This plate carries a servo beside a ball-screw slide and closes the screw's bearing housing. Datum: screw axis and housing face.

The housing has M4 threads at ±26 sideways, 24 below and 14 above the axis. A bearing's outer ring, 22 mm across, stands 2 mm out of it; a shim picked to the measured bearings keeps that between 2.00 and 2.05 mm. The screw's end passes through your part, with a lock nut 14 mm across that reaches 8 mm from the housing face. Your part must clamp that ring and hold 1,050 N of outward thrust.

The servo weighs 0.9 kg and lies back alongside the slide, its axis 75 mm to the side at the same height. Its flange has a 50 mm pilot and four M5 holes on a 70 circle. A 1:1 toothed belt on the outer side needs the motor to shift 2 mm each way.

A sheet cover fits round the plate: inside, from -39.5 to 111.5 sideways and from 38.5 below to 32.5 above. Its M3 screws enter 4 mm from the housing face, at heights -23 and +17 on the short side and 0 on the motor side. Twenty a year.

One flat plate can do all three jobs: clamp the bearing, carry the motor and support the cover. I mill it from 6061-T6, 8 mm thick, with the bearing seat and the motor's face on the same side, so they stay true to each other.

The seat for the bearing ring is 22 mm across and 1.97 mm deep. The ring stands out 2.00 to 2.05 mm, so tightening the plate nips it by 0.03 to 0.08 mm. A 17 mm hole beyond leaves a shoulder against the ring and clears the lock nut by 1.5 mm all round. Four counterbored M4 cap screws take the thrust. The upper two are nearer the axis and carry the most: 1,050 x 24 / 38 / 2 = 330 N each.

The motor's pilot and screw holes are slots, 4 mm longer than they are wide, along the line to the screw. That gives the 2 mm of belt adjustment each way and keeps the motor at the right height.

The plate's ends touch the cover, with 0.2 mm free above and below. M3 threads in its edges hold the cover.

CAD program (build123d, mm):

```python
"""Belt box plate. x runs outward from the housing face, y sideways to the motor and z up; the screw's axis lies at y = 0, z = 40."""

import math
from collections import namedtuple
from build123d import *

FORE = (1, 0, 0)
AFT = (-1, 0, 0)
FAR = (0, 1, 0)
NEAR = (0, -1, 0)
HANGING = (Align.CENTER, Align.CENTER, Align.MAX)
CUT = Mode.SUBTRACT
PITCH = {3: 0.5, 4: 0.7, 5: 0.8, 6: 1, 8: 1.25}
TAP_DRILL = {3: 2.5, 4: 3.3, 5: 4.2, 6: 5, 8: 6.8}
CLEARANCE = {3: 3.4, 4: 4.5, 5: 5.5, 6: 6.6, 8: 9}
COUNTERBORE = {3: 6.2, 4: 7.8, 5: 9.5, 6: 11}
SINK = {3: 3.5, 4: 4.5, 5: 5.5, 6: 6.5}
LEAD_IN = 0.5  # chamfer of bearing seats and shaft ends
SHEET = 1.5
Guide = namedtuple("Guide", "width height pitch screw head sink top gap block_w block_l steel_l along across thread deep")
MINI_15 = Guide(15, 10, 40, 3, 6, 4.5, 16, 4, 32, 42.1, 26.7, 20, 25, 3, 4)
Bearing = namedtuple("Bearing", "bore outside width")
B708 = Bearing(8, 22, 7)
PILOT = 2  # an outer ring stands this far out of its seat and centres the next piece
NIP = 0.03
Servo = namedtuple("Servo", "frame length flange encoder pilot circle screw shaft shaft_l socket power_lead encoder_lead")
SECOND_SERVO = Servo(60, 118, 7, 35, 50, 70, 5, 14, 30, (34, 62), ((0, -36, -48), (-120, -36, -48)), ((0, -37, -104), (-50, -37, -104)))
SHIFT = 2  # a belt's motor shifts this far each way
Cross = namedtuple("Cross", "length width upper height ledge floor guide slider_l slider_x runners strip end_t block_t screw ports dowels mounts seat_dowels sensor_x lead")
A4 = Cross(393, 82, 62, 66, 21, 8, MINI_15, 124, -149, (-44, 14), 42, 10, 36, 4, (35, (5.5, 15.5)), (20, 4.5), (36, (-322, -222, -122, -22)), (-22, (-249, -105)), -319, 10)
AXIS_OVER = 16
BELT_BOX_Y = (-41, 113)
BELT_BOX_H = 74
BELT_PLATE_T = 8
A4_CENTRES = 75
BELT_PLATE_SCREWS, BELT_BOX_SCREWS = [(y, z) for y in (-26, 26) for z in (16, 54)], (17, 57)


def at_x(x, points):
    return [(x, y, z) for y, z in points]


def polar(radius, angle):
    return (radius * math.cos(math.radians(angle)), radius * math.sin(math.radians(angle)))


def facing(points, way):
    return [Plane(origin=p, z_dir=way).location for p in points]


def rect(x, y, radius=0, mode=Mode.ADD):
    """A rectangle in the open sketch, from and to in x and y."""
    with Locations((sum(x) / 2, sum(y) / 2)):
        if radius:
            RectangleRounded(x[1] - x[0], y[1] - y[0], radius, mode=mode)
        else:
            Rectangle(x[1] - x[0], y[1] - y[0], mode=mode)


def drill(points, way, d, depth):
    """Holes into the face that looks toward way."""
    with Locations(*facing(points, way)):
        Cylinder(d / 2, depth, align=HANGING, mode=CUT)


def tap(points, way, m, depth, blind=True):
    drill(points, way, m, depth)
    if blind:
        drill(points, way, TAP_DRILL[m], depth + 2 * PITCH[m])


def clear(points, way, m, depth, sunk=False):
    drill(points, way, CLEARANCE[m], depth)
    if sunk:
        drill(points, way, COUNTERBORE[m], SINK[m])


def countersink(points, way, d, top):
    with Locations(*facing(points, way)):
        Cone(d / 2, top / 2, (top - d) / 2, align=HANGING, mode=CUT)


def seat(points, way, d, depth):
    """An H7 bore with its lead-in."""
    drill(points, way, d, depth)
    countersink(points, way, d, d + 2 * LEAD_IN)


def servo_holes(s, centre=(0, 0)):
    """The flange's screws: four, or two across on the 40 mm frame."""
    spots = [polar(s.circle / 2, a) for a in ((45, 225) if s.frame == 40 else (45, 135, 225, 315))]
    return [(centre[0] + x, centre[1] + y) for x, y in spots]


def servo_slots(s, centre, angle):
    """Slots for a servo's pilot and screws, along its belt."""
    with Locations(centre):
        SlotCenterToCenter(2 * SHIFT, s.pilot + 0.2, rotation=angle, mode=CUT)
    with Locations(*servo_holes(s, centre)):
        SlotCenterToCenter(2 * SHIFT, CLEARANCE[s.screw], rotation=angle, mode=CUT)


INSET = SHEET + 0.2  # of a plate inside its folded cover


def axis_height(c):
    return c.floor + c.guide.top + AXIS_OVER


A4_MOTOR = (A4_CENTRES, axis_height(A4))

with BuildPart() as part:
    with BuildSketch(Plane.YZ):
        rect((BELT_BOX_Y[0] + SHEET, BELT_BOX_Y[1] - SHEET), (INSET, BELT_BOX_H - INSET))
        servo_slots(SECOND_SERVO, A4_MOTOR, 0)
    extrude(amount=BELT_PLATE_T)
    seat([(0, 0, axis_height(A4))], AFT, B708.outside, PILOT - NIP)
    drill([(0, 0, axis_height(A4))], AFT, B708.outside - 5, BELT_PLATE_T)
    clear(at_x(BELT_PLATE_T, BELT_PLATE_SCREWS), FORE, 4, BELT_PLATE_T, sunk=True)
    tap([(BELT_PLATE_T / 2, BELT_BOX_Y[0] + SHEET, z) for z in BELT_BOX_SCREWS], NEAR, 3, 6)
    tap([(BELT_PLATE_T / 2, BELT_BOX_Y[1] - SHEET, A4_MOTOR[1])], FAR, 3, 5.5)

result = part.part
```
